The last sheet of a washer's trough wall, at the delivery end. It keeps water in, forms the table edge and lets the drive shaft through.

- Datum: outer face, lower edge, start of the sheet. It stands on a frame rail and ends at 848 mm, flush with the end panel.
- At 0 it meets the next sheet flush. That sheet is 240 mm high, with a ledge 36 mm wide folded inward and a 15 mm lip folded down.
- Shaft axis: 613 mm along, 133 mm up. From either side, the shaft must pass with its keys, sweeping 47.5 mm.
- A flange bearing sits outside, with four M10 bolts on an 83 mm square. A 5 mm plate inside, with 11 mm holes, stands on the rail.
- Bearing load: 2,028 N, horizontal, if a chain jams.
- A cover lies on the ledge. Its M6 screws are 21 mm inboard, at 324.5 and 624.5 mm.
- Wet, alkaline; 40 a year.

This sheet encloses and the plate behind it carries, so 1.5 mm stainless 304 is enough. It is laser-cut and folded, which needs no special tools for 40 a year.

The profile continues the next sheet's: 240 mm high, a 36 mm ledge inward and a 15 mm lip down. The ledge seats the cover, and the lip stiffens it and turns the cut edge away from hands. Both folds stay open to the brake.

The shaft hole is 50 mm, 1.2 mm clear all round of the shaft with its keys. The four bearing holes are 12 mm, against 11 mm in the plate. The M10 bolts therefore come to bear on the 5 mm plate before they reach the thin sheet, and the 2,028 N goes through the plate into the rail. The sheet is only clamped between bearing and plate.

Two 6.6 mm holes in the ledge pass the cover's M6 screws.

The model, in CadQuery:

```python
"""Near exit wall."""

import cadquery as cq

T = 1.5  # skin sheet; every fold has an inside radius of one thickness
CLEAR = {5: 5.5, 6: 6.6, 8: 9, 10: 11, 16: 17.5}  # ISO 273 clearance holes
HALF = 800
LENGTH = 6040  # the exit table is as long as the loading table
TUBE, TUBE_WALL = 50, 2
UNDER_Z = 710  # underside of the top rails
BED_Z = UNDER_Z + TUBE
SKIN = HALF - TUBE_WALL
TABLE_Z = 1000
SILL_X, SILL_LIP = 762, 15
COVER_L, COVER_SCREW_X, COVER_SCREW_PITCH = 747, 777, 300
COVER_Y = [TUBE_WALL + COVER_L / 2, LENGTH - TUBE_WALL - COVER_L / 2]
HOOD_Y0, PORTAL, DOOR_PITCH, DOORS = 750, 100, 1085, 4  # the far side has the same doors
HOOD_Y1 = HOOD_Y0 + 2 * PORTAL + DOORS * DOOR_PITCH
DOOR_Y = [HOOD_Y0 + PORTAL + (k + 0.5) * DOOR_PITCH for k in range(DOORS)]
SPLASH_Y = [y + DOOR_PITCH / 2 for y in DOOR_Y[:-1]]
WALL_Y = [TUBE_WALL, HOOD_Y0 + PORTAL, *SPLASH_Y, HOOD_Y1 - PORTAL, LENGTH - TUBE_WALL]  # a sheet to each table and bay, butt-welded under the doors' gaps and ground flush
HEAD_Y = 5803
SHAFT_Z = 893
UCF_BOLT = 41.5
UCF_HOLE = 12
SHAFT_HOLE = 50

sheet = 5

y0, y1 = WALL_Y[sheet:sheet + 2]
high, sill = TABLE_Z - BED_Z, SILL_X - SKIN

# Folded sheet
wall = (
    cq.Workplane("XZ")
    .polyline([
        (0, 0),
        (0, high),
        (sill, high),
        (sill, high - SILL_LIP),
        (sill + T, high - SILL_LIP),
        (sill + T, high - T),
        (-T, high - T),
        (-T, 0),
    ])
    .close()
    .extrude(-(y1 - y0))
)
wall = wall.edges("|Y and >>Z[-2]").fillet(T)
wall = wall.edges("|Y and >Z").fillet(2 * T)

# Cover screws
wall = (
    wall.copyWorkplane(cq.Workplane("XY", origin=(COVER_SCREW_X - SKIN, COVER_Y[1] - y0, high)))
    .rarray(1, COVER_SCREW_PITCH, 1, 2)
    .circle(CLEAR[6] / 2)
    .cutBlind(-T)
)

# Shaft and its bearing's bolts
head = cq.Workplane("YZ", origin=(0, HEAD_Y - y0, SHAFT_Z - BED_Z))
wall = wall.copyWorkplane(head).circle(SHAFT_HOLE / 2).cutBlind(-T)
wall = (
    wall.copyWorkplane(head)
    .rarray(2 * UCF_BOLT, 2 * UCF_BOLT, 2, 2)
    .circle(UCF_HOLE / 2)
    .cutBlind(-T)
)

result = wall
```
